Design the fixed internal gear of an 8:1 planetary reducer, which is also the middle of its housing. The sun has 12 teeth. Three 35-tooth planets, module 0.4, 20 degrees, profile shift +0.23 and 14.9 mm over the tips, circle at 9.7 mm radius. Measured from the joint with the motor-side section, they run from 6.65 to 16.15 mm. That section enters with a spigot 34.78 mm across and 5 mm long. The front cover has a recess 43.4 mm across and 2 mm deep, whose floor lies at 16.5 mm. Four M2.5 screws and two 2.5 mm dowels pass through on a 39.2 mm circle, the dowels 22.5 degrees past opposite screws. The gear holds back 26 N·m at the peak, in grease, and must fit a 50 mm opening. Yearly need: 20,000.

For 8:1 with a 12-tooth sun, the fixed ring needs 84 teeth. Each planet pushes on it with 26/(3 × 0.0166), about 520 N. Tempered 42CrMo4 at 30 HRC suits that and can still be broached, so no heat treatment follows to distort the teeth.

I turn it from tube, with both inner diameters in one chucking, and broach the teeth straight through. The 34.8 mm recess for the spigot is wider than the tooth roots, at about 34.6 mm, so the broach cuts only the 10 mm that the planets use. The flanks run 0.1 mm past the planets' tips.

The outside is 45 mm. The 2.7 mm screw holes keep about 0.9 mm to the tooth roots. The front spigot, 43.36 mm across, lies outside the screws, so its sealed end face surrounds every hole. The shoulder behind it stays 0.15 mm short of the cover's rim, so the clamping force goes through that end face. Zinc protects the outside.

The model, in CadQuery:

```python
"""Ring gear."""

from math import acos, cos, degrees, pi, radians, sin, tan
import cadquery as cq

FRONT_PILOT_PLAY = 0.04
EDGE = 0.2
LEAD_IN = 0.3
MODULE, PRESSURE_ANGLE = 0.4, 20
RING_TEETH = 84
PLANET_ORBIT = 9.7  # the sun's mesh works at 24.4 degrees and the ring's at 18.3
RING_SHIFT = -0.01
PLANET_TIP_D = 14.9
RING_TIP_D = 32.9
THINNING = 0.015  # off each tooth; with the needles' play, under 15 arc-minutes at the output, held by sorting the planets
DEDENDUM = 1.25
RING_FLANK_D = 2 * (PLANET_ORBIT + (DEDENDUM - 1) * MODULE) + PLANET_TIP_D  # the flanks run on past the planets' tips
RING_ROOT_RADIUS = 0.2
BODY_D = 45
RING_LENGTH = 14.5
SCREW_CIRCLE = 39.2
HOLES = 4
SCREW_HOLE = 2.7
DOWEL_D = 2.5
DOWEL_ANGLE = 22.5
DOWELS = 2
REAR_SPIGOT_D = 34.8
RING_RECESS = 6.5  # takes the rear spigot and ends at the teeth
FRONT_SPIGOT_D, FRONT_SPIGOT_LENGTH = 43.4, 2  # outside the screws, so that the sealed face surrounds each hole
SEAM_GAP = 0.15  # the cover's rim stays off the ring's shoulder
RING_TOP = RING_LENGTH + FRONT_SPIGOT_LENGTH
RING_OUTSIDE = [
    (BODY_D, 0, EDGE / 2), (BODY_D, RING_LENGTH - SEAM_GAP),
    (FRONT_SPIGOT_D - FRONT_PILOT_PLAY, RING_LENGTH - SEAM_GAP), (FRONT_SPIGOT_D - FRONT_PILOT_PLAY, RING_TOP, EDGE)]
RING_INSIDE = [
    (REAR_SPIGOT_D, 0, LEAD_IN), (REAR_SPIGOT_D, RING_RECESS),
    (RING_TIP_D, RING_RECESS, LEAD_IN), (RING_TIP_D, RING_TOP, LEAD_IN)]


def polar(radius, angle):
    return radius * cos(radians(angle)), radius * sin(radians(angle))


def hole_circle(diameter, count, start=0):
    return [polar(diameter / 2, start + 360 * k / count) for k in range(count)]


SCREW_PLACES = hole_circle(SCREW_CIRCLE, HOLES)
DOWEL_PLACES = hole_circle(SCREW_CIRCLE, DOWELS, DOWEL_ANGLE)


def chamfered(corners):
    """The (radius, height) points of a turned outline, with its chamfers cut."""
    at = [cq.Vector(corner[0] / 2, corner[1]) for corner in corners]
    points = []
    for k, corner in enumerate(corners):
        beside = (at[k - 1], at[(k + 1) % len(at)])
        points += [at[k] + (other - at[k]).normalized() * corner[2] for other in beside] if len(corner) > 2 else [at[k]]
    return [(point.x, point.y) for point in points]


def tooth_flanks(teeth, shift, thinning, root_d, tip_d, steps):
    """For each tooth, points up one involute flank and down the other. The first tooth points along X."""
    pressure = radians(PRESSURE_ANGLE)
    base = MODULE * teeth / 2 * cos(pressure)
    at_base = (pi / 2 + 2 * shift * tan(pressure) - thinning / MODULE) / teeth + tan(pressure) - pressure
    flank = []
    for step in range(steps + 1):
        radius = (root_d + (tip_d - root_d) * step / steps) / 2
        roll = acos(min(base / radius, 1))
        flank.append((radius, degrees(at_base - tan(roll) + roll)))
    middles = [360 * k / teeth for k in range(teeth)]
    return [([polar(r, middle - a) for r, a in flank], [polar(r, middle + a) for r, a in flank[::-1]]) for middle in middles]


def toothed(flanks, crown_radius):
    """The closed toothed outline, with an arc for each flank."""
    outline = cq.Workplane("XY").moveTo(*flanks[0][0][0])
    for (up, down), (following, _) in zip(flanks, flanks[1:] + flanks[:1]):
        outline = (
            outline.threePointArc(up[1], up[2])
            .radiusArc(down[0], -crown_radius)
            .threePointArc(down[1], down[2])
            .lineTo(*following[0])
        )
    return outline.close()


PAST_BLANK = 0.1
RING_GAPS = tooth_flanks(RING_TEETH, RING_SHIFT, -THINNING, RING_TIP_D - PAST_BLANK, RING_FLANK_D, steps=2)

ring = (
    cq.Workplane("XZ")
    .polyline(chamfered(RING_OUTSIDE + RING_INSIDE[::-1]))
    .close()
    .revolve(360, (0, 0, 0), (0, 1, 0))
)
ring = ring.cut(cq.Workplane("XY").pushPoints(SCREW_PLACES).circle(SCREW_HOLE / 2).extrude(RING_TOP))
ring = ring.cut(cq.Workplane("XY").pushPoints(DOWEL_PLACES).circle(DOWEL_D / 2).extrude(RING_TOP))
ring = ring.cut(toothed(RING_GAPS, RING_ROOT_RADIUS).extrude(RING_TOP))

result = ring
```
